- Carries an encoder's ratings and wire colours, to be read for years on a machine that is handled and wiped.
- It goes on a round plastic case: 39.9 mm across at 8.5 mm behind the mounting face, tapering by 0.5° a side towards the rear.
- Keep clear of three screw countersinks, 4.4 mm across and centred 5 mm behind the face; of the rounded rear edge, which starts at 37.4 mm; and of a cable bush, 7.6 mm across, that leaves the side at 31 mm.
- Dry, dusty, 0 to 60 °C.

Self-adhesive polyester, 0.1 mm thick, bends round the case by hand and stands wiping better than paper.

The label runs from 8.5 to 35.5 mm behind the mounting face. That leaves 1.3 mm to the countersinks and 1.9 mm to the rounded edge. It wraps 216° of the case, about 75 mm, and its middle goes opposite the cable, so 72° stay free on either side of the bush.

On a taper a true band would be cut as an arc. Here that arc would have a radius of 19.9 / sin 0.5° = 2,280 mm, and over half the label's length it leaves a straight line by only 37.6² / (2 × 2,280) = 0.3 mm. A plain rectangle will do, and a steel-rule die cuts it.

CAD program (OpenSCAD, mm):

```openscad
// Label.

$fn = 360;

FLANGE_D = 40;
FLANGE_T = 2;
DRAFT = 0.5;
LABEL_Z = 8.5;
LABEL_W = 27;
LABEL_ARC = 216;
LABEL_T = 0.1;

function case_r(z) = FLANGE_D / 2 - (z - FLANGE_T) * tan(DRAFT);

module label() {
    rotate_extrude(angle = LABEL_ARC)
        translate([case_r(LABEL_Z), LABEL_Z])  // rolled to one radius over the case's draft
            square([LABEL_T, LABEL_W]);
}

label();
```
